Cooks can lean the heater of a doner machine back by up to 10°. It hinges on a cross bar at its rear, and a jack under it lifts the front. Something must lock the chosen angle, end the swing at 10° and keep the heater from going over backward.

Measure from the hinge axis. The heater's flat floor is 36 mm above it when upright. On the carriage, which doesn't tilt, an M6 bolt stands out sideways from a flat plate, 125 mm in front of the axis and level with it. Your part hangs from the heater's floor, lies against that plate and is clamped by the bolt. It has 50 mm free below the axis.

Reckon with someone pushing the heater's top edge backward with 150 N, 930 mm above the axis. It is hot and greasy there. One a machine, 150 a year.

The push of 150 N at 930 mm comes to 150 × 930/125 = 1,120 N at the bolt. A flat plate with a curved slot takes that, locks at any angle and ends the swing, all in one piece. I cut it by laser from 3 mm 304 stainless, which can be welded to the heater's floor.

The slot is 6.5 mm wide and runs round the hinge axis at 125 mm radius. It starts 1° above the upright position, so the bolt never stops the heater from coming fully upright. Its lower end meets the bolt at 10°.

The plate reaches 31 mm below the axis, which leaves 6 mm of metal under the slot. In shear that is 1,120/(2 × 6 × 3) = 31 MPa. At the top it widens to 44 mm for the weld, and its two lower corners have a 6 mm radius.

The part in build123d (millimetres):

```python
"""Tilt quadrant, drawn in its place on the machine with the heater upright: the hinge axis runs along x at y = 725, z = 318; y points to the rear and z up."""

import math
from collections import namedtuple
from build123d import *

X = Vector(1, 0, 0)
Y = Vector(0, 1, 0)
STRAP = 3
PLATE = 6
Panel = namedtuple("Panel", "face normal t")


def sin(angle):
    return math.sin(math.radians(angle))


def tan(angle):
    return math.tan(math.radians(angle))


def yz(points, x=0):
    return [(x, p[0], p[1], *p[2:]) for p in points]


def spot(point):
    return Vector(*tuple(point)[:3])


def sketch(corners):
    """A flat face through corners (x, y, z); a fourth number rounds that corner."""
    points, ends = [spot(c) for c in corners], []
    for k, corner in enumerate(corners):
        here, radius = points[k], tuple(corner)[3] if len(tuple(corner)) > 3 else 0
        if not radius:
            ends.append((here, None, here))
            continue
        back, on = (points[k - 1] - here).normalized(), (points[(k + 1) % len(points)] - here).normalized()
        half = back.get_angle(on) / 2
        ends.append((here + back * (radius / tan(half)), here + (back + on).normalized() * (radius / sin(half) - radius), here + on * (radius / tan(half))))
    edges = []
    for (start, middle, end), (following, _, _) in zip(ends, ends[1:] + ends[:1]):
        if middle is not None:
            edges.append(Edge.make_three_point_arc(start, middle, end))
        if (following - end).length > 1e-6:
            edges.append(Edge.make_line(end, following))
    return Face(Wire(edges))


def tab(corners, t, way):
    """A flat panel, t thick toward way: a plate, or the first panel of a folded piece."""
    face = sketch(corners)
    normal = face.normal_at() * (1 if face.normal_at().dot(way) > 0 else -1)
    extrude(face, t, dir=normal)
    return Panel(face, normal, t)


def arc_slot(plane, radius, start, end, width):
    """Cuts a slot that runs round the plane's origin between two angles."""
    with BuildSketch() as cut:
        SlotArc(Edge.make_circle(radius, start_angle=start, end_angle=end), width)
    extrude(plane * cut.sketch, 6, both=True, mode=Mode.SUBTRACT)


TILT_Y = 725
TILT_Z = 318
TILT = 10
ROLLER_PLATE_X = -256
JACK_Y = 600
QUADRANT_X, QUADRANT_R = ROLLER_PLATE_X + PLATE, TILT_Y - JACK_Y  # its bolt locks the tilt, and keeps the heater from going over backward
HEATER_Z = 354

with BuildPart() as part:
    tab(yz([(JACK_Y - 22, HEATER_Z), (JACK_Y - 11, TILT_Z - 31, 6), (JACK_Y + 14, TILT_Z - 31, 6), (JACK_Y + 22, HEATER_Z)], QUADRANT_X), STRAP, X)
    arc_slot(Plane((QUADRANT_X, TILT_Y, TILT_Z), x_dir=Y, z_dir=X), QUADRANT_R, 179, 180 + TILT - 0.1, 6.5)

result = part.part
```
